Background: a bench's lifting link is a fork of two 3 mm steel strips. A nut with short trunnions sits between their free ends, and would drop out if the strips spread.

What the tie between the strips has to do:
- keep their inner faces 22 mm apart, neither closer nor wider, for good;
- pass through a 6.2 mm hole in each strip, 44 mm from the trunnions' axis;
- stay clear of a 16 mm threaded rod that runs between the strips; at the closest, the rod's axis passes 14.8 mm from the holes' axis;
- go in once the nut is in place, with access from both outer sides;
- carry only small side forces.

It never needs to come apart. 40,000 a year, indoors.

Holding two strips both apart and together takes a shoulder and two heads, so one stepped rivet does the whole job. The middle is 8 mm across and 22 mm long, and its ends stop the strips from closing. A 6 mm shank goes through each strip, and is upset outside to a head 9.5 mm across and 2.2 mm high.

At 8 mm the shoulder overlaps the 6.2 mm holes by 0.9 mm all round, which is enough for small side forces. It also passes the rod with 14.8 - 8 - 4 = 2.8 mm to spare.

The steel is C10C, soft enough to be cold-headed to a shoulder with two plain shanks, each about 8.6 mm long, and then upset in the fork without cracking. The heads are formed by orbital riveting: a straight press strong enough to spread them to 9.5 mm (71 mm²) would squash the 8 mm shoulder (50 mm²) and pinch the nut. Cold heading wastes hardly any metal, and the shoulder's length, which sets the nut's play, comes from the tool. The rivet is zinc-plated before fitting. Both ends are alike, so it goes in either way round.

The part in FreeCAD (millimetres):

```python
"""Spacer rivet, drawn as set in the fork; it is supplied with plain shanks, without the heads."""

import FreeCAD as App
import Part
from FreeCAD import Vector

NUT_L = 21.6
PIVOT_D = 8
SHANK_D = 6
SIDE_PLAY = 0.4
UPSET_D = 9.5
UPSET_H = 2.2
RIVET_EDGE = 0.5
SHEET = 3
LINK_Y = (NUT_L + SIDE_PLAY) / 2  # inner face of a link strip
UPSET = (UPSET_D, UPSET_H)
SPACER_RIVET = [UPSET, (SHANK_D, SHEET), (PIVOT_D, 2 * LINK_Y), (SHANK_D, SHEET), UPSET]

steps = []
z = -UPSET_H
for diameter, length in SPACER_RIVET:
    steps.append(Part.makeCylinder(diameter / 2, length, Vector(0, 0, z)))
    z += length
pin = steps[0].multiFuse(steps[1:]).removeSplitter()

end_edges = [
    e for e in pin.Edges
    if abs(e.CenterOfMass.z + UPSET_H) < 1e-4 or abs(e.CenterOfMass.z - z) < 1e-4
]
result = pin.makeChamfer(RIVET_EDGE, end_edges)
Part.show(result)
```
